In a capacitive displacement probe, a brass guard tube sits inside a steel shell and must stay electrically apart from it and concentric. This piece goes between them. Datum: the probe's sensing face.
- The shell's bore is 8.4 mm, from 0 to 10 mm.
- The guard's tube is 6.76 mm outside. Its front flange, 8 mm across, fills 0 to 1 mm, and this piece is pushed up against it.
- A cable enters sideways through a 2.1 mm hole in the shell, centred at 8 mm, and must stay free.
- Only a few volts stand across it, but the position must hold to nanometres while measuring.
- Dry lab.
- 100 a year.

Creep here would show up as motion, so I want a stiff insulator and not a soft plastic. Phenolic laminate is rigid, turns cleanly and takes adhesive. It swells a little in damp air, so it relies on the dry lab.

The sleeve is 8.36 mm outside and 6.8 mm inside. That leaves 0.02 mm a side for glue on both diameters, thin enough to centre the guard, and a wall of 0.78 mm.

It runs from 1 mm to 6.5 mm behind the sensing face. The front end seats on the guard's flange, and the rear end stops 0.45 mm short of the cable hole. At 5.5 mm long it is shorter than its diameter, but still holds the tube square over most of the space there is. Both edges of the front end have 0.25 mm chamfers. The inner one eases it over the guard and keeps it off any radius in the flange's corner.

The model, in CadQuery:

```python
"""Outer insulator."""

import cadquery as cq

BOND = 0.04  # play of a bonded or keyed seat
SLEEVE_BEVEL = 0.25
PROBE_BORE = 8.4
PROBE_FACE = 1
INSULATOR_END = 6.5
GUARD_D = 6.8
d = PROBE_BORE - BOND
bore = GUARD_D
start = PROBE_FACE
end = INSULATOR_END

result = (
    cq.Workplane("XY")
    .workplane(offset=start)
    .circle(d / 2)
    .circle(bore / 2)
    .extrude(end - start)
    .faces("<Z")
    .edges()
    .chamfer(SLEEVE_BEVEL)
)
```
